- A strip of a drone's upper skin, between the battery's lid and the avionics cover. It also holds down the cover's rear edge.
- Datum: centre line, the lid's front edge, and the hull's top, which is level here to within 0.5 mm.
- Battery dock: its upright rim lies 0.7 mm ahead of the datum, from 15.2 to 19 mm down.
- Shell pieces to left and right begin 112 mm from the centre line.
- Cover: 1.2 mm thick and flush with the hull; its rear edge lies 41 mm ahead.
- Two tongues on the cover reach back to 35 mm ahead. They are 20 mm wide, 90 mm left and right of centre, with upper faces 4.6 mm down.
- Suction lifts each tongue with up to 5 N.
- Rain runs over it; the lid must lift out freely.
- Build rate: 50 a year.

It is a thin skin with details on its underside, needed fifty times a year, so I print it in nylon powder and paint the outside. No tool is paid for, and undercuts cost nothing.

The piece is 224 mm wide and 46 mm long, with a 1.2 mm skin. Flanges 7 mm deep run down both ends and give the neighbouring shells a bonding face.

At the rear a collar, 1.4 mm thick, reaches 19 mm down and is bonded to the dock's rim. The dock thus places the lid's opening, and the lid keeps a gap of 0.8 mm.

The front edge is sunk by the cover's thickness and 0.15 mm of play, so the cover lies flush on a ledge. Behind it are two solid pads, 23 mm wide, whose flat undersides stand 0.4 mm above the tongues. That lets the cover be hooked in at a tilt, and the pads, not the bare skin, take the 5 N.

The part in OpenSCAD (millimetres):

```openscad
// Saddle, where it sits in the drone: x to the right, y toward the nose, z up. The brief's datum lies at x = 0, y = 17, z = 523.

$fn = 96;
eps = 1;

WALL = 1.2;  // depth of the skin
LEDGE = 2.6;  // of the covers' seats
FLANGE = 7;  // and of the bonding flanges
BOND = 0.1;
SEAT = 6;
WELL_GAP = 0.8;
COVER_GAP = 0.8;
TOP = 523;
SADDLE_X = 112;
SPINE_FRONT = [[40, TOP], [78.07, TOP], [113.67, 518.86], [150, 514]];  // (y, z), a Bezier curve's control points
NOSE_COVER_Y = 58;  // rear edge of the nose cover
COVER_SINK = 0.15;
NOSE_TONGUE = [90, 52, 518.4];  // x, y of the tip, z of the upper face
TONGUE_W = 20;
TONGUE_PLAY = [1.5, 0.4];  // beside, above
COLLAR_T = 1.4;
COLLAR_DEPTH = 19;
LID_L = 141;
LID_Y = -53.5;

half = SADDLE_X - BOND;
well_y = LID_Y + LID_L / 2 + WELL_GAP;
opening_y = NOSE_COVER_Y + SEAT;
foot_z = TOP - COLLAR_DEPTH;

function bezier(p, t) =
    pow(1 - t, 3) * p[0] + 3 * t * pow(1 - t, 2) * p[1] + 3 * t * t * (1 - t) * p[2] + pow(t, 3) * p[3];

// Side view (y, z) of everything deeper than this under the raised back
module below_skin(depth) {
    crown = [for (k = [0 : $fn]) bezier(SPINE_FRONT, k / $fn)];
    translate([0, -depth])
        polygon(concat([[150, 450], [0, 450], [0, TOP]], crown));
}

// The same between two stations, down to z0
module slice(depth, y0, y1, z0) {
    intersection() {
        below_skin(depth);
        translate([y0, z0]) square([y1 - y0, 100]);
    }
}

// A side view, extruded to both sides of the middle
module across(x) {
    rotate([90, 0, 90])
        linear_extrude(height = 2 * x, center = true)
            children();
}

// Flats under the saddle's seat, on which the tips of the cover's tongues bear
module tongue_pads() {
    w = TONGUE_W + 2 * TONGUE_PLAY[0];
    for (s = [-1, 1])
        translate([s * NOSE_TONGUE[0] - w / 2, NOSE_TONGUE[1] - 2, NOSE_TONGUE[2] + TONGUE_PLAY[1]])
            cube([w, 9, 20]);
}

// The room under skin, seat and flanges, in front of the well's collar
module hollow() {
    y0 = well_y + COLLAR_T;
    across(half - WALL) {
        slice(WALL, y0, NOSE_COVER_Y - SEAT, foot_z - eps);
        slice(LEDGE, y0, opening_y + eps, foot_z - eps);
    }
    across(half + eps)
        slice(FLANGE, y0, opening_y + eps, foot_z - eps);
}

// The nose cover's sunk seat
module cover_seat() {
    across(half + eps)
        difference() {
            translate([NOSE_COVER_Y - COVER_GAP, TOP - 10]) square([20, 20]);
            below_skin(WALL + COVER_SINK);
        }
}

// between the battery's well and the nose cover
difference() {
    across(half) slice(0, well_y, opening_y, foot_z);
    difference() {
        hollow();
        tongue_pads();
    }
    cover_seat();
}
```
